- Ends the inward swing of a small robot's leg, and gives the joint its zero position.
- Datum: the swing axis, and the flat nylon face of the motor bracket square to it. The face is flat out to radius 48.5, with a 1.5 mm chamfer from there to its rim at 50, and the nylon is 7 mm deep before the motor's case.
- What it stops: an aluminium tooth between radii 37 and 48, passing 1 to 9 mm ahead of the face. The disc behind the tooth has radius 37.
- The tooth must land 16° from the stop's middle.
- Beside it: two motor screws at radius 40, 22.5° to either side of the middle, in 7.8 mm pockets that must stay open.
- Load: the motor's peak of 34 N m, and knocks.
- It must be replaceable with the leg in place. Four a year.

A stop that takes knocks should be cheap and softer than the tooth, so it is a small PA12 print.

It is a piece of a ring, from radius 39 to 49 and 7 mm high. That clears the turning disc by 2 mm and overlaps the tooth by 6 mm along the axis. At ±16° its flanks just miss the two screw pockets.

The peak torque arrives as 34 / 0.0435 = 780 N. With the rounded corners taken off, about 5.5 x 6 mm touches, which gives 24 MPa.

Screws alone would let the block creep sideways and move the joint's zero. A key 10 x 5 mm and 5 mm deep under the block takes the push instead, at 780 / (8.5 x 5) = 18 MPa in shear. Two M3 screws, one on each side of the key, only hold the block down. Their heads are sunk flush, and with the leg swung outward they come out from the front.

The model, in CadQuery:

```python
"""Roll stop."""

import math
import cadquery as cq

CLEAR = {2.5: 2.9, 3: 3.4, 4: 4.5}  # clearance holes
HEAD = {2.5: (4.5, 2.5), 3: (5.5, 3), 4: (7, 4)}  # ISO 4762 heads
SINK = {2.5: 5, 3: 6.2, 4: 7.5}  # counterbores
RING_R = 50
ROLL_STOP_R, ROLL_STOP_ANGLES, ROLL_STOP_T, ROLL_STOP_KEY = 44, (217, 233), 7, (10, 5, 5)
ROLL_KEY_AT = (ROLL_STOP_R - 1.5, 0)
ROLL_HUB_R = 37


def sin(degrees):
    return math.sin(math.radians(degrees))


def cos(degrees):
    return math.cos(math.radians(degrees))


def roll_stop_holes():
    half = (ROLL_STOP_ANGLES[1] - ROLL_STOP_ANGLES[0]) / 2
    return [(ROLL_STOP_R * cos(a), ROLL_STOP_R * sin(a)) for a in (-half, half)]


def sector(inner, outer, start, end, height, radius):
    """A piece of a ring between two angles."""
    middle = (start + end) / 2
    return (
        cq.Workplane("XY")
        .moveTo(inner * cos(start), inner * sin(start))
        .lineTo(outer * cos(start), outer * sin(start))
        .threePointArc(
            (outer * cos(middle), outer * sin(middle)),
            (outer * cos(end), outer * sin(end)),
        )
        .lineTo(inner * cos(end), inner * sin(end))
        .threePointArc(
            (inner * cos(middle), inner * sin(middle)),
            (inner * cos(start), inner * sin(start)),
        )
        .close()
        .extrude(height)
        .edges("|Z")
        .fillet(radius)
    )


key = (
    cq.Workplane("XY")
    .center(*ROLL_KEY_AT)
    .rect(*ROLL_STOP_KEY[:2])
    .extrude(-ROLL_STOP_KEY[2])
)

result = (
    sector(ROLL_HUB_R + 2, RING_R - 1, -16, 16, ROLL_STOP_T, 2)
    .union(key)
    .faces(">Z")
    .workplane(origin=(0, 0, 0))
    .pushPoints(roll_stop_holes())
    .cboreHole(CLEAR[3], SINK[3], HEAD[3][1])
)
```
